In a palm-sized drone, a 6 g pouch cell lies in a tray under the flight board. Between the cell's flat top and the board's underside is a gap of 2.6 mm. Fill part of it, so that the cell can't rattle in flight or when dropped, and without a hard point on the pouch.

During assembly the body is upside down. The cell has to stay on the board by itself while the tray is lowered over it.

Measured from the board's centre, one socket begins at x = 4.2 mm and another at y = 4.4 mm. Stay clear of both, and take little area, since the rest of that side is for components. The cell gets warm in use. One per drone, 120,000 a year.

Soft foam suits a pouch cell, because it presses evenly and takes up variation in the cell's thickness. I choose soft microcellular polyurethane strip 3.5 mm thick. EVA is cheaper, but held squeezed against a warm cell it takes a lasting set and goes slack, while this foam keeps nearly all its spring. In the 2.6 mm gap it is squeezed by 0.9 / 3.5 = 26 %, so it keeps pressing on a cell that is a few tenths thin.

Both faces are self-adhesive. One sticks to the board and the other holds the cell while the tray goes on, with no clip or separate glue.

The pad is 8 x 5 mm. That is 40 mm² to hold 6 g, and it fits beside the sockets with most of the board left free. The corners have a 0.8 mm radius, which leaves no sharp tip to peel.

A steel-rule die cuts the outline straight from the strip. The thickness is the strip's own, so nothing else needs forming.

CAD program (build123d, mm):

```python
"""Foam pad."""

from build123d import *

FOAM_T = 3.5
FOAM_W = 8
FOAM_L = 5
FOAM_ROUND = 0.8

with BuildPart() as pad:
    with BuildSketch():
        RectangleRounded(FOAM_W, FOAM_L, FOAM_ROUND)
    extrude(amount=FOAM_T)

result = pad.part
```
